Behind a chiller's condenser an axial fan draws air through the fins, and this part holds the fan and makes all its air come through them. The fins end in a face 300.2 mm wide; beside them two end plates with inner faces the same distance apart reach 68 mm further back, each with three 5 mm holes 57 mm behind the fins at 44, 109 and 174 mm above the base, and the deck closes the top at 217.5 mm. The fan weighs 1.8 kg, has a 196 mm duct and a 205 mm square frame with M4 holes on a 172 mm square, and its axis lies midway between the plates, 109 mm above the base. One is needed for each of 1,500 units a year.

A flat wall with a round hole does this job, provided it stands off the fins and seals at its edges. I fold it as a shallow U from 1.5 mm galvanised sheet.

The wall stands 42.5 mm behind the fins. In that space the air from the corners of the pack can turn toward the round duct; close to the fins, the fan would draw mostly through a circle. The 196 mm opening matches the duct and leaves about 10 mm of sheet above and below.

The side flanges point backward and lie against the end plates. They have three 5.4 mm holes each for clinch nuts, since the screws come from outside. Four more such holes take the fan's screws from behind. The U is 216.5 mm high, 0.5 mm short at base and deck, so the deck seats freely and little air leaks. Sideways it measures 299.6 mm over the flanges: at 300.2 mm, as much as the space between the end plates, it would have no play and bind if folding left it any wider. The screws close the 0.3 mm on each side.

CAD program (build123d, mm):

```python
"""Shroud.

The origin is on the floor, under the middle of the cabinet's front; y runs backward and z up.
The fins end at y = 56, and the top of the base is at z = 22.
"""

import math
from build123d import *

SKIN, PLATE, BASE_T = 1, 1.5, 2  # panels, inner frame, base
M4_CLINCH = 5.4
SHEET_CLEAR = 5
WIDTH = 375
DEPTH = 440
FOOT_H = 20
HOOD_PLAY = 0.2  # room for the powder coat on each side
SILL = FOOT_H - SKIN
FLOOR = FOOT_H + BASE_T
DECK = 241
DECK_UNDER = DECK - PLATE
FRAME_X = 166
UPRIGHT_Y = 365
SHROUD_Y, PLENUM_END = 100, 124
SHROUD_PLAY = 0.3  # on each side, for the scatter of folding; the screws close it
FIN_T = 0.2
FIN_PITCH = 3
FIN_COUNT = 101
FIN_HALF = ((FIN_COUNT - 1) * FIN_PITCH + FIN_T) / 2
FAN_Z = 131
FAN_D = 196
FAN_BOLTS = 172
TANK = (280, 232)
TANK_Y = 231
TANK_T = 1
TANK_FRONT, TANK_BACK = TANK_Y - TANK[1] / 2, TANK_Y + TANK[1] / 2
COIL_IN = -128
COIL_OUT = 50
RISER_Y = 399
BYPASS_X = COIL_IN - 4.2
CLIP_R = 12.3
CLIP_T = 1.6
CLIP_ARM = 18
CLIP_Y, CLIP_Z, CLIP_X = RISER_Y - CLIP_R, DECK - 12, (BYPASS_X + 1, COIL_OUT)  # on the two risers
UP = (0, 0, 1)
DOWN = (0, 0, -1)
AFT = (0, 1, 0)
HOOD_SCREWS = [("Front panel-1", SKIN, 13, 68), ("Front panel-1", SKIN, 13, 394), ("Front panel-1", SKIN, 64, 520),
               ("Rear panel-1", SKIN, DEPTH - 13, 72), ("Rear panel-1", SKIN, DEPTH - 13, 498), ("Base-1", BASE_T, 125, 34), ("Base-1", BASE_T, 355, 34)]  # the left side mirrors the right
ENDS = [(-1, "Left end plate-1"), (1, "Right end plate-1")]
UPRIGHTS = [(1, "Upright-1"), (-1, "Upright-2")]
FIXINGS = [
    *[(hood, host, SKIN + HOOD_PLAY + t, (s * WIDTH / 2, y, z), (s, 0, 0)) for s, hood in ((1, "Hood-1"), (-1, "Hood side-1")) for host, t, y, z in HOOD_SCREWS],
    *[("Front panel-1", "Base-1", SKIN + BASE_T, (x, 14, SILL), DOWN) for x in (-172, 172)],
    *[("Rear panel-1", "Base-1", SKIN + BASE_T, (x, DEPTH, 34), AFT) for x in (-120, 120)],
    *[("Rear panel-1", "Deck-1", SKIN + PLATE, (x, DEPTH, DECK + 12), AFT) for x in (-156, 156)],
    *[("Base-1", end, BASE_T + PLATE, (s * FRAME_X, y, FOOT_H), DOWN) for s, end in ENDS for y in (68, 108)],
    *[("Deck-1", end, 2 * PLATE, (s * FRAME_X, y, DECK), UP) for s, end in ENDS for y in (30, 108)],
    *[("Base-1", post, BASE_T + PLATE, (s * FRAME_X, UPRIGHT_Y, FOOT_H), DOWN) for s, post in UPRIGHTS],
    *[("Deck-1", post, 2 * PLATE, (s * FRAME_X, UPRIGHT_Y, DECK), UP) for s, post in UPRIGHTS],
    *[(end, "Shroud-1", 2 * PLATE + SHROUD_PLAY, (s * (FIN_HALF + PLATE), SHROUD_Y + 13, FAN_Z + z), (s, 0, 0)) for s, end in ENDS for z in (-65, 0, 65)],
    *[("Fan housing-1", "Shroud-1", 3 + PLATE, (x * FAN_BOLTS, SHROUD_Y + 3, FAN_Z + z * FAN_BOLTS), AFT) for x in (-0.5, 0.5) for z in (-0.5, 0.5)],
    *[(end, "Deck-1", TANK_T + PLATE, (x, y, DECK + TANK_T), UP) for end, y in (("Tank front-1", TANK_FRONT - 27), ("Tank back-1", TANK_BACK + 27)) for x in (-128, 128)],
    *[(f"Pipe clip-{k}", "Deck-1", CLIP_T + PLATE, (x + CLIP_ARM, CLIP_Y + CLIP_T, CLIP_Z), AFT) for k, x in enumerate(CLIP_X, 1)],
]


def fold(plane, start, end, t, *corners):
    """Adds a folded sheet that lies left of the line through the corners. Inside radius: one thickness."""
    way, at = sum(plane.z_dir), corners[0]
    with BuildSketch(plane.offset(way * start)) as section:
        with BuildLine():
            for corner, after in zip(map(Vector, corners[1:]), map(Vector, corners[2:])):
                into, onward = (corner - at).normalized(), (after - corner).normalized()
                setback = (2 * t if into.cross(onward).Z > 0 else t) * math.tan(math.radians(into.get_angle(onward) / 2))
                Line(at, corner - into * setback)
                at = corner + onward * setback
                TangentArc(corner - into * setback, at, tangent=into)
            Line(at, corners[-1])
            offset(amount=t, side=Side.LEFT)
        make_face()
    extrude(section.sketch, end - start, dir=plane.z_dir * way)


def pierce(d, places, plane=Plane.XY):
    """Round holes through a sheet that lies at the plane."""
    with Locations(*[plane * Pos(*p) for p in places]):
        Cylinder(d / 2, 8, mode=Mode.SUBTRACT)


def fixing_holes(copy):
    for outer, inner, _, at, out in FIXINGS:
        if copy in (outer, inner):
            pierce(SHEET_CLEAR if copy == outer else M4_CLINCH, [(0, 0)], Plane(at, z_dir=out).offset(-1))


face, half = SHROUD_Y - PLATE, FIN_HALF - SHROUD_PLAY
with BuildPart() as shroud:
    fold(Plane.XY, FLOOR + 0.5, DECK_UNDER - 0.5, PLATE, (-half, PLENUM_END), (-half, face), (half, face), (half, PLENUM_END))
    pierce(FAN_D, [(0, FAN_Z)], Plane.XZ.offset(-SHROUD_Y))
    fixing_holes("Shroud-1")

result = shroud.part
```
